A robot's suction tool hangs from one plate at its flange. Positions are (x, y) in mm from the flange's axis.

- Flange: ISO 9409-1-100-6-M8, dowel at (50, 0); a centring spigot with a 20 mm stem belongs in the middle.
- Two posts below, 35 mm across, at (0, ±160), with M10 end threads.
- Ejector below, M5 screws at (−28, 125) and (−68, 51).
- Cable gland, M20, at (−52, 192).
- A 38.1 mm square tube below, along x at y = 250: M6 screws at x = ±60, and 5 mm locating pins at x = ±40.
- The tube's load twists the plate about y by up to 150 N m.
- Every kilogram counts against the payload, and hands touch the edges.
- 200 a year.

Everything bolts to one plane, so a flat plate is enough. I cut it by laser from 9.53 mm 6061-T6, 160 x 490 mm. It is longer on the tube's side, reaching y = 272 there and −217 at the other end.

The twist is the main load. Where the post's countersink leaves 138 mm of width, the shear stress is 3 x 150,000 / (138 x 9.53²) = 36 MPa, which the alloy bears easily.

The posts' screws are countersunk in the top face. Ejector and tube screw into threads cut through the plate, so no nuts are needed. The spigot, dowel and pin holes are reamed, because they place the tool and the tube; all holes but the gland's are made in a jig. The outline is chamfered by 0.5 mm on both sides for the hands, and the plate is anodised.

The part in CadQuery (millimetres):

```python
"""Upper tool plate."""

import math
import cadquery as cq


def circle(count, pcd, start=0.0, at=(0, 0)):
    """Points on a bolt circle."""
    turns = [math.radians(start + 360 * k / count) for k in range(count)]
    return tuple((at[0] + pcd / 2 * math.cos(t), at[1] + pcd / 2 * math.sin(t)) for t in turns)


def corners(wide, high, at=(0, 0)):
    return tuple((at[0] + i * wide / 2, at[1] + j * high / 2) for i, j in ((1, 1), (-1, 1), (-1, -1), (1, -1)))


EDGE_BREAK = 0.5  # the chamfer on cut edges that a hand meets
CLEAR = {3: 3.4, 4: 4.5, 5: 5.5, 6: 6.6, 8: 9, 10: 11, 12: 13.5, 16: 17.5, 20: 22}
SUNK_HEAD = {5: (11.2, 3), 10: (22.4, 6)}  # ISO 10642: across, key
TOOL_GLAND = 20
TOOL_BOLTS, TOOL_DOWEL = (8, circle(6, 100, 30)), (50, 0)  # ISO 9409-1-100-6-M8
UPPER_PLATE = (160, 435)
TOOL_T = 9.53
POSTS = ((0, -160), (0, 160))
TOOL_SPIGOT_STEM = (20, 9)
EJECTOR_AT = (-48, 88)
EJECTOR_BOLTS, TOOL_GLAND_AT = (5, corners(40, 74, EJECTOR_AT)[::2]), (-52, 192)
OUTRIGGER_Y = 250
UPPER_TAIL = 55
ROOT_BOLTS = (6, circle(2, 120, at=(0, OUTRIGGER_Y)))
OUTRIGGER_PIN = (5, 12)
ROOT_PINS = circle(2, 80, at=(0, OUTRIGGER_Y))

blank = (
    cq.Workplane("XY")
    .center(0, UPPER_TAIL / 2)
    .box(UPPER_PLATE[0], UPPER_PLATE[1] + UPPER_TAIL, TOOL_T, centered=(True, True, False))
    .edges("|Z")
    .fillet(2)
    .faces("<Z or >Z")
    .edges()
    .chamfer(EDGE_BREAK)
)

plate = (
    blank.faces(">Z")
    .workplane(origin=(0, 0, 0))
    .pushPoints([TOOL_GLAND_AT])
    .hole(TOOL_GLAND + 0.5)
    # post screw holes
    .pushPoints(POSTS)
    .cskHole(CLEAR[10], SUNK_HEAD[10][0], 90)
    # flange screw holes
    .pushPoints(TOOL_BOLTS[1])
    .hole(CLEAR[TOOL_BOLTS[0]])
    # dowel hole
    .pushPoints([TOOL_DOWEL])
    .hole(8.03)
    # spigot hole
    .pushPoints([(0, 0)])
    .hole(TOOL_SPIGOT_STEM[0])
    # ejector threads
    .pushPoints(EJECTOR_BOLTS[1])
    .hole(EJECTOR_BOLTS[0])
    # outrigger threads
    .pushPoints(ROOT_BOLTS[1])
    .hole(ROOT_BOLTS[0])
    # outrigger pin holes
    .pushPoints(ROOT_PINS)
    .hole(OUTRIGGER_PIN[0])
)

result = plate
```
